- Top of a racing quadcopter's body: it carries the battery and holds down the camera cage.
- Datum: body centre, x across, nose at -y.
- Rests on four M3 standoffs at (±14.25, ±34.5) mm, screwed from above.
- Two cage cheeks, 1.6 mm thick, centred at x = ±10.3 mm, press up from below. Each has tabs 1.55 mm high: 4.2 mm long at y = -24.5 and 3.2 mm long at y = -32.9. The cage rises past the part ahead of y = -38.4 mm.
- Propellers of 76.2 mm turn about (±55.5, ±46.6) mm, possibly at this height; keep 1.5 mm away.
- Battery: 100 g, on a 15 or 16 mm strap near mid-length. Its lead passes down behind the middle, and an aerial is tied at the tail.
- Loads: 7 N from the battery in a climb, 100 N from a hand.
- Outdoor use, low mass, 2,000 a year.

The hand is the hard case: 100 N in the middle of a 69 mm span gives up to 1,725 N mm. I use 1.6 mm FR4, drilled and routed. At the front cross slot 14.2 mm of width is left, so the stress is about 285 MPa against 300 MPa. That margin is thin and needs a press test; I accept it to save mass.

Strap slots of 18 x 2.2 mm sit in two ears, where the body widens to 34 mm. Their edges need breaking after routing, so that they don't cut the strap.

The tab slots are 1.8 mm wide and round-ended, as a cutter leaves them. They are 1.4 mm longer than the tabs, which keeps the tabs' square corners off the round ends. The nose stops at y = -37.6 mm, 0.8 mm behind the cage, and its corners are trimmed to clear the blades by about 1.9 mm.

An arrow-shaped window passes the battery lead, and two tail slots take a cable tie. Chevrons, cross slots and slanted slots remove weight.

The model, in CadQuery:

```python
"""Deck. Closes the body and carries the battery, whose strap runs through the two ears."""

import math

import cadquery as cq

POST_X, POST_Y = 14.25, 34.5  # standoffs, 28.5 x 69
DECK_T = 1.6
CHEEK_T = 1.6
M3_CLEAR = 3.2
DECK_TAIL = (0, 37.8, 0.7)
DECK_SIDE = [(1.2, 36, 1), (10.1, 35, 1), (14.5, 37.8, 2), (16.8, 36.3, 2), (17.4, 33.4, 0.8), (14.6, 30.5, 1),
             (13.9, 26.6, 6), (15, 23, 1.2), (14, 21.6, 1), (14, 11.8, 0.9), (17, 11.4, 0.9), (17, -10.6, 1),
             (16, -11.6, 0.8), (14, -11.6, 0.9), (14, -22.2, 1), (15, -23.6, 1.2), (13.7, -28.8, 4), (15.2, -31.6, 2),
             (17.3, -33.6, 1.5), (17, -36, 1.5), (14.8, -37.6, 1.5)]
STRAP_X, STRAP_Y, STRAP_SLOT = 14.9, 0.4, (18, 2.2)  # for a 15 or 16 mm battery strap
CROSS_Y, CROSS_PITCH, CROSS_SLOT, CROSS_R = 6.8, 7.9, (15.4, 3.8), 1.7
CHEVRONS = [[(8.3, -8, 0.9), (1.5, -15, 1.2), (1.5, -20.8, 0.9), (8.3, -13.8, 1.2)],
            [(8.3, -16.5, 0.9), (1.5, -24.8, 1.2), (1.5, -28.4, 1), (8.3, -23.2, 1.2)]]
ARROW_TIP = (0, 16.8, 1.4)  # the battery's lead can pass here
ARROW_SIDE = [(6.9, 25.7, 0.9), (1.2, 26.6, 0.8), (1.2, 32.9, 1.1)]
TIE_X, TIE_Y, TIE_SLOT = 3.8, 32.5, (5.2, 2.1)  # a cable tie can pass here
GILL_X, GILL_Y, GILL_PITCH, GILL_ANGLE, GILL_SLOT = 10.4, 26, 3, 40, (4.6, 1.4)
BAR_L = 19
CHEEK_X = (BAR_L + CHEEK_T) / 2
TAB_PLAY = 0.2  # of a tab in its slot, for the scatter of sheet and router
TAB_SLOT_W = CHEEK_T + TAB_PLAY
DECK_TABS = [(-24.5, 5.6), (-32.9, 4.6)]  # y and length of the round-ended slot
CORNERS = [(1, -1), (-1, -1), (-1, 1), (1, 1)]
POSTS = [(i * POST_X, j * POST_Y) for i, j in CORNERS]


def rounded(corners):
    """A closed outline from its corners (x, y, radius)."""
    outline = cq.Workplane("XY")
    points = [cq.Vector(x, y, 0) for x, y, _ in corners]
    for i, (_, _, r) in enumerate(corners):
        corner = points[i]
        back = (points[i - 1] - corner).normalized()
        ahead = (points[(i + 1) % len(points)] - corner).normalized()
        half = back.getAngle(ahead) / 2
        start = corner + back * (r / math.tan(half))
        middle = corner + (back + ahead).normalized() * (r / math.sin(half) - r)
        end = corner + ahead * (r / math.tan(half))
        outline = outline.lineTo(start.x, start.y) if i else outline.moveTo(start.x, start.y)
        outline = outline.threePointArc((middle.x, middle.y), (end.x, end.y))
    return outline.close()


def other_side(corners):
    """The corners mirrored in x, for the way back round an outline."""
    return [(-x, y, r) for x, y, r in reversed(corners)]


# openings of the +x side
side = (
    cq.Workplane("XY")
    .pushPoints([(STRAP_X, STRAP_Y)]).slot2D(*STRAP_SLOT, angle=90)
    .pushPoints([(TIE_X, TIE_Y)]).slot2D(*TIE_SLOT, angle=90)
    .pushPoints([(GILL_X, GILL_Y + i * GILL_PITCH) for i in (-1, 0, 1)]).slot2D(*GILL_SLOT, angle=GILL_ANGLE)
)
for y, length in DECK_TABS:
    side = side.pushPoints([(CHEEK_X, y)]).slot2D(length, TAB_SLOT_W, angle=90)
side = side.extrude(DECK_T)
for window in CHEVRONS:
    side = side.union(rounded(window).extrude(DECK_T))

# openings on the centre line
cross = (
    cq.Workplane("XY", origin=(0, CROSS_Y, 0))
    .rarray(1, CROSS_PITCH, 1, 3)
    .rect(*CROSS_SLOT)
    .extrude(DECK_T)
    .edges("|Z")
    .fillet(CROSS_R)
)
arrow = rounded([ARROW_TIP, *ARROW_SIDE, *other_side(ARROW_SIDE)]).extrude(DECK_T)

deck = (
    rounded([DECK_TAIL, *DECK_SIDE, *other_side(DECK_SIDE)])
    .extrude(DECK_T)
    .cut(side)
    .cut(side.mirror("YZ"))
    .cut(cross)
    .cut(arrow)
    .pushPoints(POSTS)
    .circle(M3_CLEAR / 2)
    .cutBlind(DECK_T)
)

result = deck
```
